Inside the dirty-water tank of a floor scrubber, air must pass from a float housing near the top down to a fan under the floor. This part is that passage.

- Datum: the underside of the tank's floor, in mm. The tank is HDPE and its water rises to 246.
- Foot: an HDPE ring under the floor with a socket 40 across, from -11 to 0. The floor's hole is 41.
- Float housing: pushed down from above once the part is in place. Its bore is 40.6 from 316 to 332, with an O-ring of 3 mm cord in a groove 44.8 across, centred at 322. Air enters above 332.
- No seal may lie under water.
- About 19 litres of air a second, at up to 12 kPa of suction.
- 200 a year.

With no seal allowed under water, the lower joint has to be a weld, and that settles the material: HDPE, like foot and tank. Standard 40 × 3.7 mm pressure pipe fits the socket as bought. Its 32.6 mm bore passes the air at 19 L/s / 835 mm² = 23 m/s, and its wall is ample for 12 kPa.

The pipe is sawn to 341 mm, so it fills the socket and ends at 330, 2 mm below the air's way in. Only the top end goes on the lathe. A taper of 15°, 4 mm long, brings the tip to 37.9 mm, so it enters the O-ring before squeezing it. Both edges of the taper are rounded, so they don't cut the rubber. The ring then sits on the full diameter, squeezed from 3 to 2.4 mm.

The model, in CadQuery:

```python
"""Standpipe. Its tapered top enters the O-ring before it squeezes it; both edges of the taper are rounded.
z = 0 is the pipe's lower end, 11 below the underside of the tank's floor."""

import math
import cadquery as cq

PIPE_D = 40
PIPE_BORE = 32.6
STANDPIPE_Z = (495, 836)  # its ends above the ground; the underside of the tank's floor is at 506
PIPE_LEAD_L, PIPE_LEAD_ANGLE, PIPE_LEAD_BLEND, PIPE_NOSE_R = 4, 15, 4, 0.5  # lead-in for the O-ring, ISO 3601-2
PIPE_L, PIPE_TIP_R = STANDPIPE_Z[1] - STANDPIPE_Z[0], PIPE_D / 2 - PIPE_LEAD_L * math.tan(math.radians(PIPE_LEAD_ANGLE))

shoulder = PIPE_L - PIPE_LEAD_L
pipe = (
    cq.Workplane("XZ")
    .polyline([(PIPE_BORE / 2, 0), (PIPE_D / 2, 0), (PIPE_D / 2, shoulder), (PIPE_TIP_R, PIPE_L), (PIPE_BORE / 2, PIPE_L)])
    .close()
    .revolve(360, (0, 0, 0), (0, 1, 0))
)
pipe = pipe.faces("%CONE").edges("<Z").fillet(PIPE_LEAD_BLEND)
pipe = pipe.faces("%CONE").edges(">Z").fillet(PIPE_NOSE_R)

result = pipe
```
